A feed wagon hangs from each of its two rail trolleys by a steel tongue in a clevis, and this pin joins the two and lets the wagon swing a few degrees sideways. The clevis is 32 mm wide with 16 mm holes and a central 16.2 mm slot; the tongue is 15.2 mm thick with a 16 mm bore. One joint carries up to 3 kN. Technicians lift the wagon off by taking the pin out with hand tools, in a damp barn. We make 60 a year.

The clevis fixes the diameter, so the work lies in keeping the pin in place and easy to remove. It is turned from C45 and zinc plated.

The shank is 15.92 mm, which leaves 0.08 mm for the zinc and for a free fit. A head of 22 × 4 mm stops it on one side. On the other, a 1.1 mm groove of 15.2 mm diameter takes a standard 16 mm circlip, with 3 mm of full diameter beyond it to back the ring. The length from the head to the groove is 32.2 mm, so the circlip snaps in without being forced against the clevis.

Strength is ample. Shear is 3000/(2 × 199 mm²) = 7.5 MPa, and bending between the clevis legs is about 30 MPa.

The part in CadQuery (millimetres):

```python
"""Hanger pin."""

import cadquery as cq

EDGE_BREAK = 0.5
CLEVIS_W = 32
CLEVIS_PIN = 16
HANGER_PIN = [(22, 4), (CLEVIS_PIN - 0.08, CLEVIS_W + 0.2), (15.2, 1.1), (CLEVIS_PIN - 0.08, 3)]


def shaft(steps):
    """Stacks (diameter, length) steps up from the XY plane."""
    diameter, length = steps[0]
    body = cq.Workplane("XY").circle(diameter / 2).extrude(length)
    for diameter, length in steps[1:]:
        body = body.faces(">Z").workplane().circle(diameter / 2).extrude(length)
    return body


# outside corners are chamfered, except beside a circlip groove
result = (
    shaft(HANGER_PIN)
    .edges(cq.selectors.RadiusNthSelector(-1))
    .chamfer(EDGE_BREAK)
    .faces(">Z")
    .edges()
    .chamfer(EDGE_BREAK)
)
```
